A satellite receiver, 54 mm in diameter and 16 mm high, must lie face up just under a boat's plastic deck, and its antenna works best over a metal surface. Taking the upright wall's face and the receiver's underside as datum, the receiver's centre is 37 mm out from the wall, with M3 screws 22 mm to each side; the deck leaves 20 mm above. The wall has two M4 inserts, 5 mm deep, 18 mm to each side and 29 mm below the datum. A compass, 36 x 36 x 14 mm, goes directly under the receiver, glued to the same bracket, so nothing magnetic may be near. Together they weigh 75 g. Volume: 100 a year.

An angle of sheet metal does three jobs here: it is a shelf, a ground plane for the antenna and a mount for the compass. Aluminium 5052-H32 is non-magnetic and bends well, so the piece is laser cut, bent once and anodised.

The shelf reaches 66 mm from the wall and is 60 mm wide, so metal lies under the whole 54 mm receiver. Its outer corners are rounded to 10 mm. The flange on the wall is 38 mm high, which leaves 9 mm below the screws' centres.

The sheet is 3 mm thick. Strength would allow far less: three times the units' weight, 2.2 N at 37 mm, gives under 1 MPa. With 3 mm, a standard M4 x 8 screw fills the 5 mm insert exactly. The M3 and M4 screws must be of A4 stainless steel, since plain steel this close would turn the compass.

The compass hangs down to 17 mm below the datum. The screws at 29 mm stay clear of it and can be reached from the front.

The model, in build123d:

```python
"""Receiver bracket."""

from build123d import *

LUG_T = 3
GNSS_BRACKET = (66, 60, 38)
GNSS_OUT = 37
GNSS_HOLE = 22
GNSS_LUGS = (18, 29)
SIDES = (-1, 1)  # port, starboard


def bore(place, d, depth, above=0):
    """The room of a hole that goes down from place."""
    return place * Solid.make_cylinder(d / 2, depth + above, Plane.XY.offset(-depth))


def strip(corners, thickness, radius):
    """The edge of a bent sheet, from the corners of its middle line."""
    with BuildSketch() as edge:
        with BuildLine():
            FilletPolyline(*corners, radius=radius + thickness / 2)
        trace(line_width=thickness)
    return edge.sketch


reach, width, drop = GNSS_BRACKET
edge = strip([(-LUG_T / 2, -drop), (-LUG_T / 2, -LUG_T / 2), (-reach, -LUG_T / 2)], LUG_T, LUG_T + 1)
with BuildPart() as bracket:
    with BuildSketch(Plane.XZ):
        add(edge)
    extrude(amount=width / 2, both=True)
    fillet(bracket.edges().filter_by(Axis.Z).group_by(Axis.X)[0], 10)
    add([bore(Pos(-GNSS_OUT, s * GNSS_HOLE), 3.4, LUG_T) for s in SIDES], mode=Mode.SUBTRACT)
    add([bore(Pos(0, s * GNSS_LUGS[0], -GNSS_LUGS[1]) * Rot(0, 90, 0), 4.5, LUG_T) for s in SIDES], mode=Mode.SUBTRACT)

result = bracket.part
```
